- Trim on the front panel of a switch, round the peephole that shows whether it is open, closed or earthed.
- Datum: the peephole's centre on the panel's face; x right, z up.
- The panel's hole is Ø12. A clear round window, Ø13.7 and 3 thick, sits in front of it and must be held central and flush.
- A small legend, up to 15 x 7, belongs just under the window, centred 15 below it.
- Room: a coloured strip ends 20.9 to the left; ventilation slots begin 48 to the right; the panel ends 127 below.
- The symbol behind must stand out from its surroundings.
- No load beyond wiping. Indoors.
- 500 a year.

A dark surround makes the symbol easy to read, so the plate is black acrylic. It carries nothing, so it is glued to the panel and needs no screw holes. Laser cutting leaves clean edges on acrylic and costs no tool.

The sheet is 3 mm, the same as the window, which therefore ends flush. The window's hole is Ø14: 0.15 mm of play all round for glue, and the window overlaps the panel's hole by 0.85 mm on each side, so that the window rests on the panel and can't fall through.

A cut-out of 16 x 8, centred 15 below, frames the legend. The plate is 36 wide and reaches 18 above the centre and 66 below. Its left edge stays 2.9 mm clear of the coloured strip. Corners have a 1 mm radius.

The model, in CadQuery:

```python
"""Sight plate, drawn lying flat: y is the brief's z (up), and z points out of the panel, from the glued face at z = 0."""

import cadquery as cq

PANE_T = 3
LEGEND_WINDOW = (-8, 8, -19, -11)
LENS_D = 14


def pad(u0, u1, v0, v1, radius, amount):
    """A rectangle with round corners, extruded."""
    return (
        cq.Workplane("XY")
        .center((u0 + u1) / 2, (v0 + v1) / 2)
        .rect(u1 - u0, v1 - v0)
        .extrude(amount)
        .edges("|Z")
        .fillet(radius)
    )


lens = cq.Workplane("XY").circle(LENS_D / 2).extrude(PANE_T)

plate = (
    pad(-18, 18, -66, 18, 1, PANE_T)
    .cut(lens)
    .cut(pad(*LEGEND_WINDOW, 1, PANE_T))
)

result = plate
```
